- The tread under a humanoid robot's aluminium foot: grip, and some cushioning at each step.
- Foot's underside: flat, 234 x 64 mm, from 118 ahead of the ankle axis to 116 behind. From 60 ahead it narrows to 52 at the toe. Corner radii are 20 at the toe and 16 at the heel.
- Four 2.9 mm tapping screws come down through the foot and stand 6.5 out of it: 19 to each side at 92 ahead, 24 to each side at 100 behind.
- At 40 behind the axis are two M4 screws with 7 mm heads, 17 to each side, and two 5 mm dowels, 8.5 to each side. They must come out downward with the sole in place, the dowels drawn by an M3 screw. Until then the dowels mustn't drop out.
- Load: 673 N on one foot. Dry indoor floors. Twenty a year.

A flat tread with a plain outline can be cut from rubber sheet by water jet, so twenty a year need no mould. A laser would char the edge of so thick a sheet. The tread follows the foot's outline exactly, to use its full width for balance.

The sheet is 12 mm thick. The tapping screws go 6.5 into it, in 2.2 mm pilots 7.5 deep, and about 4 mm of rubber stays below them, so no metal meets the floor. The sole is bonded over its whole face; the screws keep toe and heel from peeling.

The foot has to come off with its sole on, so the fasteners are reached through the rubber. Two 9 mm holes pass the heads of the M4 screws. The holes under the dowels are only 4.2 mm: an M3 pulling screw goes through, but the rim holds back a 5 mm dowel. When the dowel is drawn, the rubber stretches round it and closes again.

CAD program (CadQuery, mm):

```python
"""Sole. Its origin is on the floor, straight under the ankle axis, and the toe looks along -y.
It is bonded on, and four screws keep its ends from peeling. The two M4 screws and the two dowels behind the axis are drawn through it, so the foot comes off with its sole on."""

import cadquery as cq

COUNTERBORE = {2.5: 5, 2.9: 6.5, 3: 6.5, 4: 8, 5: 10, 6: 11}
TAPPING_PILOT = 2.2
HEEL_LUG_Y = (35, 45)
TOE, HEEL, FOOT_W, SOLE_T = -118, 116, 64, 12
FOOT_TAPERS = (-60, 96)
SOLE_SCREWS = [(19, -92), (24, 100)]
SCREW_LENGTH, SCREW_GRIP = 9.5, 3


def both(points):
    """The points, and their mirror images in x."""
    return [*points, *((-p[0], *p[1:]) for p in points[::-1])]


HEEL_LUG_BOLTS = both([(17, sum(HEEL_LUG_Y) / 2)])
HEEL_DOWELS = both([(8.5, sum(HEEL_LUG_Y) / 2)])
PULL_HOLE = 4.2  # in the sole, for the pulling screw; its rim keeps the dowel from dropping out, and stretches when that is drawn
FOOT_OUTLINE = both([(-FOOT_W / 2, HEEL), (-FOOT_W / 2, FOOT_TAPERS[0]), (-26, TOE)])

sole = (
    cq.Workplane("XY")
    .polyline(FOOT_OUTLINE)
    .close()
    .extrude(SOLE_T)
    .edges("|Z")
    .filter(lambda e: abs(e.Center().y - FOOT_TAPERS[0]) < 0.1)
    .fillet(100)
    .edges("|Z and >Y").fillet(16)
    .edges("|Z and <Y").fillet(20)
)

sole = (
    sole.faces(">Z")
    .workplane(origin=(0, 0, SOLE_T))
    .pushPoints(HEEL_LUG_BOLTS)
    .hole(COUNTERBORE[4] + 1)
    .faces(">Z")
    .workplane(origin=(0, 0, SOLE_T))
    .pushPoints(HEEL_DOWELS)
    .hole(PULL_HOLE)
)

# Pilot holes for tapping screws, that end in the drill's point
pilot_depth = SCREW_LENGTH - SCREW_GRIP + 1
drill = (
    cq.Workplane("XZ")
    .polyline([
        (0, 0),
        (TAPPING_PILOT / 2, 0),
        (TAPPING_PILOT / 2, -pilot_depth),
        (0, -pilot_depth - 0.18 * TAPPING_PILOT),
    ])
    .close()
    .revolve(360, (0, 0, 0), (0, 1, 0))
    .val()
)
pilots = (
    cq.Workplane("XY", origin=(0, 0, SOLE_T))
    .pushPoints(both(SOLE_SCREWS))
    .eachpoint(lambda place: drill.moved(place))
)

result = sole.cut(pilots)
```
